Inside a robot's forearm, a bevel gear is keyed on a rotating tube of 50 diameter. Something has to hold the gear at its exact distance from its mate and pass its thrust of about 170 N to a ball bearing on the same tube. The gear's back face and the bearing's inner ring lie 18 apart. The gear's hub is 68 across; the inner ring is 55 across, and the outer ring beyond it stands still. The part turns with the tube, in grease. It must slide on by hand from the tube's end. One robot has one, and we build 20 robots a year.

Length is the only size that matters, since it sets the mesh of the gears. So this is a plain C45 sleeve, faced to 18, with both ends cut square. No stock tube has its bore and wall, so it is turned and bored from 60 round bar.

The bore is 50.5, which slides over the 50 tube by hand and still centres well enough, because the end faces do the work. The outside is 54, just under the 55 of the inner ring, so the sleeve never rubs on the bearing's still parts.

The wall is then 1.75. Its end area is 287 mm², and 170 N on that is 0.6 MPa, so strength is no question. Steel is chosen to keep the length true when the gear is pushed home against it.

CAD program (FreeCAD, mm):

```python
"""J5 spacer. Z runs along the tube from the wrist's centre: the gear's back face lies at z = 454, the bearing's inner ring at z = 472."""

import FreeCAD as App
import Part
from FreeCAD import Vector

start, end = 454, 472
bore, d = 50.5, 54

outside = Part.makeCylinder(d / 2, end - start, Vector(0, 0, start))
inside = Part.makeCylinder(bore / 2, end - start, Vector(0, 0, start))

result = outside.cut(inside)
Part.show(result)
```
